In a lighter's flint tube, with a bore of 2.6 mm, a long coil spring pushes the flint up against the spark wheel, and this part goes between the two. The flint is 2.4 mm across. The spring is 2.4 mm outside and 1.7 mm inside; it presses with 4.7 N on a new flint and 3.7 N after 4 mm of wear, and the part must follow all the way without tilting or jamming in flint dust. When the user pulls the spring out to change the flint, the part has to come with it. The yearly number is 100,000.

The end of a coil spring is uneven and would push a short flint askew, so the tip gives it a flat face, 2 mm across, on a head of the flint's own 2.4 mm. The head is 2 mm long, which guides it in the 2.6 mm bore, and the 0.2 mm of play lets dust past. Its upper edge is rounded by 0.2 mm so that it doesn't catch.

Below the head is a tail 1.8 mm across and 2.5 mm long. The spring's inside is 1.7 mm, so it grips the tail by 0.1 mm and brings the tip out with it, with no solder or crimp.

I make it by cold heading from C260 brass wire of the head's size. Only the tail is extruded, a reduction of 44 % in area, which this ductile brass takes. Tumbling removes the burrs, and the hidden piece needs no plating.

The part in FreeCAD (millimetres):

```python
"""Flint tip."""

import FreeCAD as App
import Part
from FreeCAD import Vector

FLINT_D = 2.4
FLINT_TIP_H, PILOT_D, PILOT_L = 2, 1.8, 2.5  # the spring grips the tail, so that the tip comes out with it
EDGE = 0.2

tip = Part.makeCylinder(FLINT_D / 2, FLINT_TIP_H)
top_edges = [e for e in tip.Edges if e.BoundBox.ZMin > FLINT_TIP_H - 0.01]
tip = tip.makeFillet(EDGE, top_edges)

pilot = Part.makeCylinder(PILOT_D / 2, PILOT_L, Vector(0, 0, -PILOT_L))

result = tip.fuse(pilot).removeSplitter()
Part.show(result)
```
